Two of these per machine, 60,000 a year, let the lid of a pool cleaner swing up by 120° and then hold it there. With the lid shut and the pivot as datum, x forward and z up, the lid's seat faces down at x -33, z -9.2; it is 11 mm long and 28 mm wide, with screw bosses 8.5 mm to each side of the middle. The deck's edge reaches up to 25 mm from the pivot, between it and the lid, and must be passed from below. Fixed ribs leave 10.7 mm of width at the pivot, a pin 3 mm thick. A flat stop, facing down, lies level with the pivot 17 mm behind it. A hand leaning on the open lid puts 10 N on each arm, 160 mm from the pivot. Pool water and sun reach it.

A straight arm would strike the deck's edge, so this one is a swan neck: from the lid it curves round the pivot at 29 to 35 mm radius, then a straight leg returns to the pin. The leg's upper face, with the lid open, lies in line with the pivot, so after 120° it rests flat on the stop.

The leg turns away from the lid, so the leaning hand bends its outer end with about 10 x 170 = 1,700 N mm. The leg is 6.2 mm deep and 10 mm wide, hollowed from both sides to a 3 mm web and 1.9 mm flanges. Its inertia of 190 mm⁴ gives 28 MPa, which glass-filled PBT carries with little creep, and it hardly takes up water.

The foot is 4 mm thick and 24 mm wide, with two screw holes. The pin presses into a 2.97 mm bore. The mould parts in the arm's middle plane, so the pockets draw freely, and one slide forms the foot's seat and holes.

The model, in build123d:

```python
"""Hinge arm, drawn with the lid shut. The pivot lies at x 8, z 201.2, not at the origin; y 0 is the arm's middle."""

from functools import cache
from math import acos, cos, radians, sin, tan
from build123d import *

SIDES = (-1, 1)  # right, left
DRAFT = 0.7
CLEAR = {2.2: 2.6, 2.9: 3.4, 3.9: 4.5}
HINGE_X = 8
HINGE_Z = 201.2
HINGE_W = 10
LID_SWING = 120
ARM_SCREW_X, ARM_SCREW_SPAN, ARM_SEAT_Z, ARM_SEAT_W, ARM_FOOT_T = -25, 8.5, 192, 11, 4
PIN_SEAT = 2.97
SIDE = Plane.XZ  # x forward, y up; its z points to the robot's right


def taper(length, draft=DRAFT):
    return abs(length) * tan(radians(draft))


def polar(r, angle, x=0, y=0):
    return x + r * cos(radians(angle)), y + r * sin(radians(angle))


def contour(points, inset=0):
    """A face through corners (x, y) or (x, y, radius), drawn in by inset."""
    spots = [Vector(*p[:2]) for p in points]
    turn = 1 if sum(a.cross(b).Z for a, b in zip(spots, spots[1:] + spots[:1])) > 0 else -1
    corners = []
    for k, spot in enumerate(spots):
        a, b = (spot - spots[k - 1]).normalized(), (spots[(k + 1) % len(spots)] - spot).normalized()
        spot += Vector(-a.Y - b.Y, a.X + b.X) * (turn * inset / (1 + a.dot(b)))
        if len(points[k]) == 2:
            corners.append([spot])
            continue
        r, half = max(points[k][2] - inset * (1 if a.cross(b).Z * turn > 0 else -1), 0.3), acos(a.dot(b)) / 2
        corners.append([spot - a * r * tan(half), spot + (b - a).normalized() * r * (1 / cos(half) - 1), spot + b * r * tan(half)])
    edges = []
    for this, following in zip(corners, corners[1:] + corners[:1]):
        edges += [Edge.make_three_point_arc(*this)] if len(this) == 3 else []
        edges += [Edge.make_line(this[-1], following[0])] if (this[-1] - following[0]).length > 1e-6 else []
    return Face(Wire(edges))


def oblong(x, y, length, width, r=None):
    return [(x + a * length / 2, y + b * width / 2, *([r] if r else [])) for a, b in ((-1, -1), (1, -1), (1, 1), (-1, 1))]


def stack(sections, plane=Plane.XY, ruled=True):
    """A solid through sections (height, corners, inset)."""
    return Solid.make_loft([plane.offset(z) * contour(points, inset).outer_wire() for z, points, inset in sections], ruled)


def prism(points, z0, z1, draft=0, inset=0, plane=Plane.XY):
    """An outline drawn from z0 to z1; draft narrows it toward z1."""
    if draft:
        return stack([(z0, points, inset), (z1, points, inset + taper(z1 - z0, draft))], plane)
    return Solid.extrude(plane.offset(z0) * contour(points, inset), plane.z_dir * (z1 - z0))


def peg(x, y, d, z0, z1, draft=0, plane=Plane.XY):
    """A round boss or hole, d across at z0; draft narrows it toward z1."""
    base = Plane(plane.from_local_coords((x, y, z0)), plane.x_dir, plane.z_dir * (1 if z1 > z0 else -1))
    if draft:
        return Solid.make_cone(d / 2, d / 2 - taper(z1 - z0, draft), abs(z1 - z0), base)
    return Solid.make_cylinder(d / 2, abs(z1 - z0), base)


def slab(z0, z1):
    return Solid.make_box(600, 600, z1 - z0, Plane((-300, -300, z0)))


def arm_holes():
    return [peg(ARM_SCREW_X, d * ARM_SCREW_SPAN, CLEAR[2.9], ARM_SEAT_Z + 1, ARM_SEAT_Z - ARM_FOOT_T, 0.55) for d in SIDES]


@cache
def make_hinge_arm():
    """A swan neck about the pin, so that it passes under the deck's edge. With the lid open, the leg's face lies flat on the shell's stop."""
    at = lambda r, a: polar(r, a, HINGE_X, HINGE_Z)
    end, r0, r1, leg, flange = 180 + LID_SWING, 29, 35, 6.2, 1.9
    beside = lambda r, t: polar(t, end + 90, *at(r, end))
    neck = [(ARM_SCREW_X + 4.5, ARM_SEAT_Z), (ARM_SCREW_X - 3, ARM_SEAT_Z), (ARM_SCREW_X - 3, ARM_SEAT_Z - 3), (*at(r1 + 0.6, 210), 10),
        *((*at(r1 + 0.9, a), 24) for a in (234, 260, 286)), (*beside(r1 - 0.5, leg), 3), beside(14, leg), beside(0, 3), at(0, end), (*at(r0, end), 2),
        *((*at(r0 + 0.7, a), 20) for a in (284, 260, 234)), (*at(r0 + 0.4, 210), 10)]
    pocket = [at(r1 - flange, 205), *((*at(r1 + 0.8 - flange, a), 22) for a in (218, 238, 260, 286)), (*beside(r1 - 0.5 - flange, leg - flange), 1),
        (*beside(13, leg - flange), 0.5), (*beside(13, flange), 0.5), (*beside(r0 + flange, flange), 2), *((*at(r0 + 0.6 + flange, a), 22) for a in (284, 260, 238, 218)),
        at(r0 + flange, 205)]
    foot = oblong(ARM_SCREW_X, ARM_SEAT_Z - ARM_FOOT_T / 2 + 0.5, ARM_SEAT_W, ARM_FOOT_T + 1)
    with BuildPart() as arm:
        add([prism(neck, 0, s * HINGE_W / 2, 0.55, plane=SIDE) for s in SIDES])
        add([peg(HINGE_X, HINGE_Z, 6.6, 0, s * HINGE_W / 2, 1, SIDE) for s in SIDES])
        add([prism(foot, 0, s * (ARM_SCREW_SPAN + 3.6), 0.55, plane=SIDE) & slab(100, ARM_SEAT_Z) for s in SIDES])
        add([prism(pocket, s * HINGE_W / 2, s * 1.5, 1, plane=SIDE) & slab(100, ARM_SEAT_Z - ARM_FOOT_T - 0.2) for s in SIDES], mode=Mode.SUBTRACT)
        add([peg(HINGE_X, HINGE_Z, PIN_SEAT, -HINGE_W, HINGE_W, plane=SIDE), *arm_holes()], mode=Mode.SUBTRACT)
    return arm.part


result = make_hinge_arm()
```
